- Two of these limit the swing of a robot's elbow, one at each end. 800 are needed a year.
- Each stands on a machined post of the aluminium elbow housing. Datum: the post's face, heights measured outward.
- The post has a 20 mm bore, 40 mm deep, with an M8 thread 16 mm deep in its floor.
- A rubber tube, 32 mm outside, 20 mm inside and 44 mm long, stands on the face round the pin and must be kept from sliding off.
- The arm meets it sideways with a straight edge that begins 24 mm (one pin) or 31 mm (the other) above the face and runs past 50 mm.
- Joint peak 1,029 N m, which presses on a lever of 90 mm at the worse pin. The pin must bear this even with the rubber fully squeezed.
- Exposed to polishing dust. Must be replaceable from outside.

On a 90 mm lever the joint's peak gives 1,029 / 0.09 = 11.4 kN. The pin fills the 40 mm bore and stands 47 mm out. Its top 3 mm is a 25 mm head, which keeps the rubber on. Once the rubber has given 3.5 mm, this head meets the arm and takes the blow.

That is the worst case: 11,400 × 45.5 = 519 N m at the mouth of the bore. The section there is 20 mm with a 9 mm hole, 753 mm³, so the stress is 689 MPa. Plain steel would yield; quenched and tempered 42CrMo4, good for about 750 MPa, just holds.

One long M8 screw goes through the middle into the housing, with its head sunk in a 14 mm seat, 10 mm deep. The arm therefore never strikes the screw, and a bent pin is changed from outside. Turned from bar and drilled through.

The part in CadQuery (millimetres):

```python
"""Stop pin."""

import cadquery as cq

CLEARANCE = {3: 3.4, 4: 4.5, 5: 5.5, 6: 6.6, 8: 9, 10: 11, 12: 13.5, 14: 15.5}

PLAY = 0.04
PIN_D = 20
PIN_SUNK = 40
BUFFER_SLEEVE_END = 44
HEAD_D = 25
HEAD_HEIGHT = 3
EDGE = 0.3
PIN_SCREW_SEAT_D = 14
PIN_SCREW_SEAT_DEPTH = 10

head = (
    cq.Workplane("XY")
    .workplane(offset=BUFFER_SLEEVE_END)
    .circle(HEAD_D / 2)
    .extrude(HEAD_HEIGHT)
    .edges("%CIRCLE")
    .chamfer(EDGE)
)

pin = (
    cq.Workplane("XY")
    .workplane(offset=-PIN_SUNK)
    .circle((PIN_D - PLAY) / 2)
    .extrude(PIN_SUNK + BUFFER_SLEEVE_END)
    .faces("<Z")
    .edges()
    .chamfer(EDGE)
    .union(head)
    .faces(">Z")
    .workplane(origin=(0, 0, 0))
    .cboreHole(CLEARANCE[8], PIN_SCREW_SEAT_D, PIN_SCREW_SEAT_DEPTH)
)

result = pin
```
